We need the lid over a small servo's gears. It also carries the servo in its frame. Origin: centre in plan, seam z = 0; mm.

At x 4.95 turns the output gear: wheel 8.04 across, z 3.6 to 6.0; flange 5.4, up to 6.1; journal 4.18, up to 8.2, where the customer's horn begins. A wheel 8.54 across lies below it, z 1.3 to 1.9.

At x -0.05 turns an idler: wheel 8.22, z 2.2 to 3.3; pinion 3.11, up to 6.1. Above it a brass bush, 2.84 x 0.9, underside z 6.25, takes 35 N sideways at stall.

The case below is 21.6 x 11.7, with a locating lip 19.3 x 9.4 x 0.6, cut away at the corners. Four 1 mm thread-forming screws rise to z 3.2 at (±9.3, ±4.35). The frame plate lies under z = 0, with M1.6 screws at x ±13.4. Output torque is 0.177 N m. A 5 x 9 label goes on top. 100,000 a year.

ABS, injection moulded, takes formed threads and can serve as the greased bearing. The journal's bore is reamed to 4.2, for 0.02 play, in a jig that locates on the bush's seat, because the distance between them sets a gear mesh.

The roof follows the gears. The shoulder stops at z 5.0, and a two-lobed turret rises to 7.9 over the output and the pin. A collar reaches 8.1, still under the horn. Inside, one boss ends at z 6.25, which leaves both gears 0.15 of end play.

The bush is pressed 0.04 tight into a 2.8 seat: 35 / (2.8 x 0.7) = 18 MPa on the plastic. A small blind well above it leaves 0.3 of floor.

Ears 9.4 wide and 1.5 thick sit level with the seam, with 1.7 holes; stall puts only 177 / 26.8 = 6.6 N on each screw. The case screws get 0.8 pilots, 3.8 deep. The label recess is 0.3 deep, with 1.0 of roof left under it.

The part in build123d (millimetres):

```python
"""Top cover. z = 0 is the upper seam. stock: what the mould leaves on the diameter of the reamed bore."""

from math import acos, cos, sin
from build123d import *

LENGTH, WIDTH, HEIGHT = 21.6, 11.7, 20.5
CORNER_R = 0.7
EDGE_R = 0.25
BLEND_R = 0.15
UPPER_SEAM = 12.6
SHOULDER = 17.6
DRAFT = 0.6  # degrees
WALL, PLATE = 1.1, 1.0  # upright and level walls
LEAD_IN, FINE_LEAD_IN = 0.3, 0.1  # the fine one where the wall or the length is under 1
OUTPUT_X = (LENGTH - WIDTH) / 2
PIN_X = OUTPUT_X - 5.0
TAB_SPAN, TAB_W, TAB_T, TAB_R = 30.3, 9.4, 1.5, 0.5
TAB_HOLE_D, TAB_HOLE_PITCH = 1.7, 26.8
BIG_LOBE_D, SMALL_LOBE_D, SMALL_LOBE_X, WAIST_R = 11.2, 6.8, -0.8, 1.0
COLLAR_D, COLLAR_H = 5.4, 0.2
WELL_D = 1.7
WELL_DEPTH = 0.45
LABEL_X, LABEL_L, LABEL_W, LABEL_R, LABEL_DEPTH = -7.25, 5.4, 10.0, 0.5, 0.3
CEILING = SHOULDER - LABEL_DEPTH - PLATE
TURRET_CEILING = HEIGHT - PLATE
BEARING_D, BOSS_Z = 4.2, 18.85  # reamed plain bearing of the output, and the face that keeps the gears down
BUSH_D = 2.8
BUSH_L = 0.9
SCREW_INSET = 1.5
SCREW_PITCH_X, SCREW_PITCH_Y = LENGTH - 2 * SCREW_INSET, WIDTH - 2 * SCREW_INSET
SCREW_CLEAR_D, SCREW_PILOT_D, SCREW_PILOT_DEPTH = 1.25, 0.8, 3.8
POST, INSIDE_R, FLOOR_R = 2 * SCREW_INSET, 0.3, 0.2  # from each outer face; the rooms' upright and level corners
RIB_W, RIB_H, END_RIB_Y, MOTOR_RIB_X = 1.1, 0.95, 2.15, -1.9
ON_BASE = (Align.CENTER, Align.CENTER, Align.MIN)
HANGING = (Align.CENTER, Align.CENTER, Align.MAX)


def level(z):
    return Plane.XY.offset(z)


def room_outline(inset=0.0, post=POST, ribs=False):
    """The inside of the case in plan, between its four screw posts."""
    x, y = LENGTH / 2 - WALL - inset, WIDTH / 2 - WALL - inset
    notch = post - WALL
    quarter = [(x, y - notch), (x - notch, y - notch), (x - notch, y)]
    half = quarter + [(-u, v) for u, v in reversed(quarter)]
    with BuildSketch() as room:
        with BuildLine():
            FilletPolyline(*half, *[(-u, -v) for u, v in half], radius=[INSIDE_R, SCREW_INSET, INSIDE_R] * 4, close=True)
        make_face()
        if ribs:
            with Locations(*rib_places()):
                Rectangle(2 * RIB_H, RIB_W, mode=Mode.SUBTRACT)
            with GridLocations(2 * x, 2 * END_RIB_Y + RIB_W, 2, 2):  # ties the end ribs to the posts
                Rectangle(2 * RIB_H, RIB_W, mode=Mode.SUBTRACT)
    return room.sketch


def drafted_room(height, ribs=False):
    with BuildPart() as room:
        extrude(room_outline(ribs=ribs), amount=height)
        draft([f for f in room.faces() if abs(f.normal_at().Z) < 0.1], Plane.XY, DRAFT)
        fillet(room.edges().group_by(Axis.Z)[-1], FLOOR_R)
    return room.part


def rib_places():
    """Where each rib meets the wall, with +X pointing out of the case."""
    x, y = LENGTH / 2 - WALL, WIDTH / 2 - WALL
    sides = [Location((at, side * y), side * 90) for at in (MOTOR_RIB_X, OUTPUT_X) for side in (-1, 1)]
    ends = [Location((end * x, side * END_RIB_Y), 90 - end * 90) for end in (-1, 1) for side in (-1, 1)]
    return sides + ends


def turret_outline(inset=0.0):
    """Two lobes, blended at the waist by arcs that touch both."""
    big, small, waist = BIG_LOBE_D / 2 - inset, SMALL_LOBE_D / 2 - inset, WAIST_R + inset
    apart = OUTPUT_X - SMALL_LOBE_X
    angle = acos((apart**2 + (small + waist) ** 2 - (big + waist) ** 2) / (2 * apart * (small + waist)))
    centre = Vector(SMALL_LOBE_X, 0) + Vector(cos(angle), sin(angle)) * (small + waist)
    on_small, on_big = (centre + (Vector(x, 0) - centre).normalized() * waist for x in (SMALL_LOBE_X, OUTPUT_X))
    low = lambda p: Vector(p.X, -p.Y)
    with BuildSketch() as turret:
        with BuildLine():
            ThreePointArc(low(on_big), (OUTPUT_X + big, 0), on_big)
            RadiusArc(on_big, on_small, waist)
            ThreePointArc(on_small, (SMALL_LOBE_X - small, 0), low(on_small))
            RadiusArc(low(on_small), low(on_big), waist)
        make_face()
    return turret.sketch


def turret_blend():
    """The small round between the turret and the shoulder; z = 0 is the ceiling under the shoulder."""
    with BuildPart() as blend:
        extrude(turret_outline(-2 * BLEND_R), amount=SHOULDER - CEILING)
        extrude(turret_outline(), amount=HEIGHT - CEILING - PLATE, taper=DRAFT)
        level_edges = blend.edges().filter_by_position(Axis.Z, SHOULDER - CEILING - 0.01, SHOULDER - CEILING + 0.01)
        fillet(Wire.combine(level_edges).sort_by(SortBy.LENGTH)[0].edges(), BLEND_R)
        extrude(turret_outline(-BLEND_R), amount=HEIGHT, mode=Mode.INTERSECT)
    return blend.part


def from_below(x, z):
    return Location((x, 0, z), (180, 0, 0))


def screw_places(z):
    return [(i * SCREW_PITCH_X / 2, j * SCREW_PITCH_Y / 2, z) for i in (-1, 1) for j in (-1, 1)]


stock = 0.0

up = lambda z: z - UPPER_SEAM
with BuildPart() as cover:
    with BuildSketch():
        RectangleRounded(LENGTH, WIDTH, CORNER_R)
    extrude(amount=up(SHOULDER), taper=DRAFT)
    fillet(cover.edges().group_by(Axis.Z)[-1], EDGE_R)
    # mounting tabs
    with BuildPart() as tabs:
        with BuildSketch():
            RectangleRounded(TAB_SPAN, TAB_W, TAB_R)
        extrude(amount=TAB_T, taper=DRAFT)
        fillet(tabs.edges().group_by(Axis.Z)[-1], EDGE_R)
    roots = [e for e in cover.edges() if abs(abs(e.center().X) - LENGTH / 2) < 0.05 and 0.1 < e.center().Z < TAB_T + 0.01 and abs(e.center().Y) < TAB_W / 2 + 0.01]
    fillet(roots, EDGE_R)
    with Locations((0, 0, TAB_T)):
        with GridLocations(TAB_HOLE_PITCH, 0, 2, 1):
            Hole(TAB_HOLE_D / 2)
    # turret, collar and label recess
    with BuildSketch(level(up(CEILING))):
        add(turret_outline())
    extrude(amount=HEIGHT - CEILING, taper=DRAFT)
    fillet(cover.edges().group_by(Axis.Z)[-1], EDGE_R)
    with Locations((0, 0, up(CEILING))):
        add(turret_blend())
    with Locations((OUTPUT_X, 0, up(HEIGHT))):
        Cylinder(COLLAR_D / 2, COLLAR_H, align=ON_BASE)
    with Locations((PIN_X, 0, up(HEIGHT))):
        Cylinder(WELL_D / 2, WELL_DEPTH, align=HANGING, mode=Mode.SUBTRACT)
    with BuildSketch(level(up(SHOULDER))):
        with Locations((LABEL_X, 0)):
            RectangleRounded(LABEL_L, LABEL_W, LABEL_R)
    extrude(amount=-LABEL_DEPTH, taper=20, mode=Mode.SUBTRACT)
    # gear room
    add(drafted_room(up(CEILING)), mode=Mode.SUBTRACT)
    with BuildSketch(level(up(CEILING))):
        add(turret_outline(WALL))
    extrude(amount=TURRET_CEILING - CEILING, taper=DRAFT, mode=Mode.SUBTRACT)
    # one boss for the output's journal and the gear pin's bush
    with BuildSketch(level(up(TURRET_CEILING))):
        with Locations((OUTPUT_X, 0)):
            Circle(BEARING_D / 2 + WALL)
        with Locations((SMALL_LOBE_X, 0)):
            Circle((SMALL_LOBE_D - WALL) / 2)
    extrude(amount=BOSS_Z - TURRET_CEILING)
    with Locations((PIN_X, 0, up(BOSS_Z))):
        Cylinder(BUSH_D / 2, BUSH_L, align=ON_BASE, mode=Mode.SUBTRACT)
        Cone(BUSH_D / 2 + FINE_LEAD_IN, BUSH_D / 2, FINE_LEAD_IN, align=ON_BASE, mode=Mode.SUBTRACT)
    with Locations(from_below(OUTPUT_X, up(BOSS_Z))):
        CounterSinkHole((BEARING_D - stock) / 2, BEARING_D / 2 + LEAD_IN, HEIGHT, 90)
    # pilot holes for the case screws
    with Locations(*[Location(p, (180, 0, 0)) for p in screw_places(0)]):
        CounterSinkHole(SCREW_PILOT_D / 2, SCREW_CLEAR_D / 2, SCREW_PILOT_DEPTH, 90)

result = cover.part
```
